- Carries a robot cabinet's frame, skins and equipment, and lies flat on the base. 200 a year, indoors.
- Datum: centre of the base's plan, y rearward, mm.
- Skins' outline: sides x ±235; rear y 250, corners R63; front y −270 to x ±140, falling back to −232 at the sides.
- Base: M5 threads at (±150, ±172); 50 cable opening at (0, 195), its bush rim 54 across.
- Frame posts, M8 end threads: (±150, ±205). Each pulls up to 200 N.
- Tray posts, M5 end threads: (±112, ±125).
- Skin flanges with M4 nuts: (±221, −160), (±221, 140), (±85, 236).
- Grille, M4 from above: (±70, −250).
- Equipment, M4, removable from above: y −70, x −100.5 and 40.5; y 10, x −95.5 and −24.5; y 70, x −20.5 and 100.5; y 100, x −105.5 and −34.5; y 180, x ±47.5 and ±128.5.

The floor must lie flat on the base, so every screw that comes from below has to be sunk. The M8 heads decide the thickness: they are 5 mm deep, and a 6 mm plate just holds them.

Each post stands 33 mm from a base bolt, so its pull has a short way to go. On a strip 30 mm wide, 200 × 33 / (30 × 6² / 6) = 37 MPa, well within 5052-H32.

Six millimetres also takes M4 threads. Equipment and grille are therefore screwed in from above, with no nuts to hold underneath, and a unit can be changed with the cabinet in place.

The blank is laser-cut, then drilled, tapped and countersunk, and powder-coated. Its edges are brushed, as hands and cables meet them. The cable opening is 56 mm, which clears the bush's rim.

CAD program (CadQuery, mm):

```python
"""Cabinet floor."""

import cadquery as cq

CLEAR = {2: 2.4, 2.5: 2.9, 3: 3.4, 4: 4.5, 5: 5.5, 6: 6.6, 8: 9}
SINK = 2.24  # countersink across, in screw diameters
GAP = 0.5
COVER_WALL = 3
BASE_BOLTS = [(x, y) for x in (-150, 150) for y in (-172, 172)]  # M5
TRUNK_D, TRUNK_Y = 50, 195  # cable opening between base and cabinet
HALF_W, REAR, REAR_R = 235, 250, 63
NOSE = (-270, -232, HALF_W - 1)  # front, front corners, half width there
NOSE_FLAT = 140
NOSE_R = 120
CORNER_R = 14
FLOOR_T = 6
SKIN_T = 1.5
PANEL_SCREW_IN = 14
FRAME_AT = (150, 205)
TRAY_POSTS = [(x, y) for x in (-112, 112) for y in (-125, 125)]
TOP = cq.Workplane("XY", origin=(0, 0, FLOOR_T))
UNDERSIDE = cq.Workplane(cq.Plane(origin=(0, 0, 0), xDir=(1, 0, 0), normal=(0, 0, -1)))


def mirrored(half):
    """The corners of one half, followed by their images in the v axis."""
    return [*half, *[(-c[0], *c[1:]) for c in half[::-1]]]


def four(x, y, about=(0, 0)):
    return [(about[0] + i * x, about[1] + k * y) for i in (-1, 1) for k in (-1, 1)]


def countersink(body, points, m):
    """Screw holes through the body, sunk from its underside, where y runs backwards."""
    return (
        body.copyWorkplane(UNDERSIDE)
        .pushPoints([(x, -y) for x, y in points])
        .cskHole(CLEAR[m], SINK * m, 90)
    )


class Unit:
    """A bought box that two M4 screws hold, from its underside or through its feet"""

    def __init__(self, bought, size, at, grams, finish, feet=False):
        self.bought = bought
        self.size = size
        self.at = at
        self.grams = grams
        self.finish = finish
        self.feet = feet

    holes = property(lambda u: [(s * (u.size[0] / 2 + (UNIT_FOOT[0] / 2 if u.feet else -10)), 0) for s in (1, -1)])
    screws = property(lambda u: [(u.at[0] + x, u.at[1] + y) for x, y in u.holes])


UNIT_FOOT = (11, 16, 3)
UNITS = {
    "Wheel driver": Unit("two-axis servo driver 24 V 2 x 15 A, CAN, with two-channel safe-stop input (SS1, then STO), brake outputs, and a release input that feeds the brakes", (70, 32, 150), (155, -90), 420, "black paint"),
    "Control fuse": Unit("blade fuse holder with 15 A fuse", (60, 24, 30), (136, -45), 40, "black plastic"),
    "Navigation computer": Unit("navigation controller 24 V 15 W, with 12 V sensor outputs, two 20 mA lamp outputs and watchdog outputs", (120, 64, 30), (0, -154), 380, "dark grey paint"),
    "Vacuum pump": Unit("diaphragm vacuum pump 24 V 25 W, 25 l/min, with run input, on rubber mounts", (130, 64, 84), (-30, -70), 1100, "black paint", True),
    "Vacuum valve": Unit("manifold of four 3/2 solenoid valves 24 V 1 W, with filter", (60, 24, 44), (-60, 10), 140, "aluminium", True),
    "Converter": Unit("DC-DC converter 24 V to 12 V 100 W", (110, 74, 32), (40, 70), 380, "aluminium", True),
    "Contactor": Unit("two-pole DC contactor 60 A with mirror contact, coil 24 V 4 W, and two fused outlets of 30 A", (70, 48, 64), (-88, 180), 320, "black plastic", True),
    "Minus bar": Unit("covered bus bar 100 A, with a stud and six screws", (60, 24, 30), (-70, 100), 70, "black plastic", True),
    "Brake chopper": Unit("shunt regulator for a 24 V bus, holds 30.5 V, 50 W, 800 W for 1 s, with its resistor", (70, 48, 36), (88, 180), 200, "aluminium", True),
    "Vision computer": Unit("fanless vision computer 24 V 60 W", (200, 150, 62), (0, -40), 2300, "dark grey paint"),
    "Network switch": Unit("5-port Ethernet switch with wireless link 12 V 6 W", (100, 70, 28), (-48, 90), 260, "blue paint"),
    "Safety relay": Unit("two-channel safety relay 24 V 2 W, with two inputs, reset, feedback, outputs at once and after 0.5 s, and a break contact", (84, 23, 100), (58, 90), 210, "yellow plastic"),
}


GRILLE_Y = NOSE[0] + COVER_WALL + GAP + SKIN_T  # its inner face
GRILLE_SCREWS = [(x, GRILLE_Y + 15) for x in (-70, 70)]
SIDE_SCREW_X = HALF_W - PANEL_SCREW_IN
SIDE_SCREWS = {(1, 0): (-160, 140), (1, 1): (-160, 140), (-1, 0): (-160, 140), (-1, 1): (140,)}  # by side, and at floor or deck
REAR_SCREWS = [(x, REAR - PANEL_SCREW_IN) for x in (-85, 85)]
FLOOR_UNITS = ("Vacuum pump", "Vacuum valve", "Converter", "Contactor", "Minus bar", "Brake chopper")
FLOOR_SCREWS = [p for name in FLOOR_UNITS for p in UNITS[name].screws]  # from above: with the tray out, they are reached through the door
BUSH_ROOM = 6


def panel_screws(level):
    return [(side * SIDE_SCREW_X, y) for side in (1, -1) for y in SIDE_SCREWS[side, level]] + REAR_SCREWS


# plate, with its front corners, nose and rear corners rounded
part = (
    cq.Workplane("XY")
    .polyline(mirrored([(NOSE_FLAT, NOSE[0]), (HALF_W, NOSE[1]), (HALF_W, REAR)]))
    .close()
    .extrude(FLOOR_T)
    .edges("|Z").filter(lambda e: abs(e.Center().y - NOSE[1]) < 1).fillet(CORNER_R)
    .edges("|Z and <Y").fillet(NOSE_R)
    .edges("|Z and >Y").fillet(REAR_R)
)

# cable opening and plain holes
part = (
    part.copyWorkplane(TOP)
    .pushPoints([(0, TRUNK_Y)]).hole(TRUNK_D + BUSH_ROOM)
    .pushPoints(BASE_BOLTS).hole(CLEAR[5])
    .pushPoints(GRILLE_SCREWS + FLOOR_SCREWS).hole(4)
)

# countersunk holes
part = countersink(part, four(*FRAME_AT), 8)
part = countersink(part, TRAY_POSTS, 5)
part = countersink(part, panel_screws(0), 4)

result = part
```
